A vertical arm cylinder must travel 100 mm along two horizontal rods. This piece carries it.

Datum: midway between the rods at their height, on the arm cylinder's x; x forward, y across, z up.
- Rods at y = ±56. Four ball bushings, 28 mm across and 37 mm long.
- Arm cylinder: 32 mm barrel, vertical, at y = −21. A clamp block on top holds it, with M5 screws at x = 20, y = −33 and −9.
- A 16 mm pipe moves vertically at y = 21, with a collar that reaches back to x = −34. Both pass through.
- The driving cylinder screws in from the front: M20 × 1.5, 13 mm long, at y = 4, z = −1. Its 8 mm rod runs out to the rear, and its ports must stay pointing down.
- A valve bracket stands on top: M5 at x = 61, y = ±28.
- A cable clip sits on top: M4 at x = −33, y = 42.
- Four air tubes, up to 8 mm across, and a 3 mm switch lead run down through the piece at x = 32 to 39, y = −27 to 18.
- Shock absorbers end the travel: one meets the rear face at y = −26, z = 7, one the front face at y = 30, z = 3.
- Rails leave 154 mm of width.
- Jam load: 158 N m tipping about y, 157 N along x.
- 600 a year.

The tipping load sets the length. With the piece 106 mm long, the bushings' centres are 69 mm apart, and each carries 158 / 0.069 / 2 = 1.15 kN. That is near the static limit of this bushing, so it shouldn't be shorter.

The outline is one flat oval from end to end, 150 × 38 mm, with two round holes. It is therefore sawn from its own 6061-T6 extrusion, with the holes 1.4 mm under size. Each pair of bushings gets one through bore, which keeps them in line. Width leaves 2 mm to each rail.

A window open to the rear lets pipe, collar, rod and tubes pass. The front keeps a full 20 mm wall for the M20 thread. An M5 set screw from below locks that thread once the ports point down. The barrel passes a 32.1 mm bore, 38 mm long, which steadies it under the clamp. The bushings are bonded in, because M4 screws tightened from above on the thin sleeves would press these on to their balls. The retaining compound is of medium strength, so that worn bushings can be pressed out. It goes on the sleeves, clear of their end seals, and cures before the rods go in. The M4 screws are run in only until they touch, with thread locker, and keep the bushings from shifting meanwhile.

CAD program (FreeCAD, mm):

```python
"""Carriage. The origin lies 30 mm below the brief's datum: the rods are at z = GUIDE_H. "Kick" is the 100 mm travel."""

import FreeCAD as App
import Part
from FreeCAD import Vector

X = Vector(1, 0, 0)
Z = Vector(0, 0, 1)
SIDES = (-1, 1)
ARM_Y = 21  # the arm cylinder stands this far to the near side, the side pipe as far to the other
GUIDE_Y = 56
GUIDE_H = 30
NOSE_WINDOW = (84, 28, 29)  # opening in the frame ahead: width, height, centre height; only the last is used here, as the driving cylinder's height
BUSHING = (16, 28, 37)  # LM16UU
CARRIAGE_BACK, CARRIAGE_FRONT, CARRIAGE_R, CARRIAGE_WALL = -38, 68, 19, 20
CARRIAGE_TOP = GUIDE_H + CARRIAGE_R
KICK_AT = (4, NOSE_WINDOW[2])
KICK_LOCK_AT = (CARRIAGE_FRONT - 7, KICK_AT[0], GUIDE_H - CARRIAGE_R)  # a set screw from below locks the kick cylinder with its ports down
BUSHING_SCREWS = [(x, s * GUIDE_Y) for x in (-20, 42) for s in SIDES]  # run in only until they touch: retaining compound holds the bushings
CLAMP_SCREWS = [(20, -ARM_Y + s * 12) for s in SIDES]
BRACKET_SCREWS = [(61, s * 28) for s in SIDES]
CLIP_AT = (-33, 42)
BARREL_D = 32
PITCH = {3: 0.5, 4: 0.7, 5: 0.8, 6: 1, 8: 1.25, 10: 1.5, 12: 1.75, 16: 2}
M20F = (20, 1.5)


def boss(d, at, way, length, end_d=None):
    """A round boss, or a cone if end_d is given."""
    if end_d is not None:
        return Part.makeCone(d / 2, end_d / 2, length, Vector(*at), way)
    return Part.makeCylinder(d / 2, length, Vector(*at), way)


def fit(shape, d, at, way, depth):
    """Reamed or bored, with a lead-in."""
    return lead_in(shape.cut(boss(d, at, way, depth)), d, at, way)


def lead_in(shape, d, at, way):
    return shape.cut(boss(d + 1, at, way, 0.6, d - 0.2))


def tap(shape, size, at, way, depth, through=False):
    d, pitch = size if isinstance(size, tuple) else (size, PITCH[size])
    shape = shape.cut(boss(d, at, way, depth))
    if not through:
        shape = shape.cut(boss(round(d - pitch, 1), at, way, depth + 2 * pitch))
    return shape


def carriage_section():
    x, low, high = CARRIAGE_BACK, GUIDE_H - CARRIAGE_R, CARRIAGE_TOP
    a, b = Vector(x, -GUIDE_Y, low), Vector(x, GUIDE_Y, low)
    c, d = Vector(x, GUIDE_Y, high), Vector(x, -GUIDE_Y, high)
    edges = [
        Part.LineSegment(a, b).toShape(),
        Part.Arc(b, Vector(x, GUIDE_Y + CARRIAGE_R, GUIDE_H), c).toShape(),
        Part.LineSegment(c, d).toShape(),
        Part.Arc(d, Vector(x, -GUIDE_Y - CARRIAGE_R, GUIDE_H), a).toShape(),
    ]
    return Part.Face(Part.Wire(edges))


wall = CARRIAGE_FRONT - CARRIAGE_WALL
part = carriage_section().extrude(X * (CARRIAGE_FRONT - CARRIAGE_BACK))

# for side pipe, stop collar, kick rod and tubes
points = [(CARRIAGE_BACK - 2, -1.5), (29, -1.5), (29, -36), (wall, -36), (wall, 36), (CARRIAGE_BACK - 2, 36)]
outline = Part.makePolygon([Vector(x, y, 0) for x, y in points + points[:1]])
window = Part.Face(outline).extrude(Z * CARRIAGE_TOP)
corners = [e for e in window.Edges if e.BoundBox.ZLength > 1 and e.CenterOfMass.x > 0]
part = part.cut(window.makeFillet(6.5, corners))

part = fit(part, BARREL_D + 0.1, (0, -ARM_Y, CARRIAGE_TOP), -Z, 2 * CARRIAGE_R)
for s in SIDES:
    part = fit(part, BUSHING[1], (CARRIAGE_FRONT, s * GUIDE_Y, GUIDE_H), -X, CARRIAGE_FRONT - CARRIAGE_BACK)
    part = lead_in(part, BUSHING[1], (CARRIAGE_BACK, s * GUIDE_Y, GUIDE_H), X)
part = tap(part, M20F, (CARRIAGE_FRONT, *KICK_AT), -X, CARRIAGE_WALL, through=True)
part = tap(part, 5, KICK_LOCK_AT, Z, 9, through=True)
for x, y in BUSHING_SCREWS:
    part = tap(part, 4, (x, y, CARRIAGE_TOP), -Z, 5.3, through=True)
part = tap(part, 4, (*CLIP_AT, CARRIAGE_TOP), -Z, 6.5)
for x, y in CLAMP_SCREWS + BRACKET_SCREWS:
    part = tap(part, 5, (x, y, CARRIAGE_TOP), -Z, 13)

result = part.removeSplitter()
Part.show(result)
```
